Inside a waiter robot, two decks stand above a base plate in two storeys, each with 190 mm clear between the sheets. Design one part that serves at all four corners of both storeys; that makes 960 a year. The base plate is 4 mm thick, the middle deck 3 mm and the top deck 4 mm, and all have 8.5 mm holes in line on a 212 x 136 mm rectangle. An M8 x 16 screw comes up through the base plate, and a standard M8 nut, 6.8 mm high, closes each stack on top. The middle deck must be held between the storeys and come off with ordinary spanners. The tray's load and a push at the shoulder give up to 500 N along each part, either way, and 20 N across it.

One shape can serve both storeys if each end fits the other: a tapped M8 hole below and an M8 stud above. The lower part's stud passes the middle deck and screws 11 mm into the upper part. The upper part's stud passes the 4 mm deck and still stands 3 mm out of the nut. That makes the stud 14 mm long. Its first 2.5 mm are relieved to 6.2 mm, which is less than the thinnest sheet, so the shoulder pulls down tight.

The body is hexagon bar, 13 mm across flats, so the spanner for the M8 nut holds it and the flats need no machining.

Aluminium is strong enough. Across a storey 20 N bends the ends with 20 x 95 = 1.9 N m. Even if the shoulder gave no help, that is 81 MPa in the 6.2 mm neck, and 500 N add 17.

The part in FreeCAD (millimetres):

```python
"""Pillar."""

import math

import FreeCAD as App
import Part
from FreeCAD import Vector

PITCH = {3: 0.5, 4: 0.7, 5: 0.8, 6: 1, 8: 1.25, 10: 1.5}
THREAD_DEPTH = 16
PILLAR_L = 190
PILLAR_HEX = 13
PILLAR_STUD = 14


def tan(degrees):
    return math.tan(math.radians(degrees))


def tapped(d, depth):
    """A blind tapped hole on the z axis, drilled four pitches deeper."""
    core, deep = (d - PITCH[d]) / 2, depth + 4 * PITCH[d]
    thread = Part.makeCylinder(d / 2, depth)
    drill = Part.makeCylinder(core, deep)
    tip = Part.makeCone(core, 0, core * tan(31), Vector(0, 0, deep))
    return thread.multiFuse([drill, tip]).removeSplitter()


top = PILLAR_L + PILLAR_STUD

corner = PILLAR_HEX / 2 / math.cos(math.radians(30))
points = [Vector(corner * math.cos(math.radians(60 * i)), corner * math.sin(math.radians(60 * i)), 0) for i in range(6)]
pillar = Part.Face(Part.makePolygon(points + points[:1])).extrude(Vector(0, 0, PILLAR_L))

neck = Part.makeCylinder(3.1, 2.5, Vector(0, 0, PILLAR_L))
stud = Part.makeCylinder(4, PILLAR_STUD - 2.5 - 1, Vector(0, 0, PILLAR_L + 2.5))
end = Part.makeCone(4, 3, 1, Vector(0, 0, top - 1))
pillar = pillar.multiFuse([neck, stud, end]).removeSplitter()

pillar = pillar.cut(tapped(8, THREAD_DEPTH))

result = pillar.removeSplitter()
Part.show(result)
```
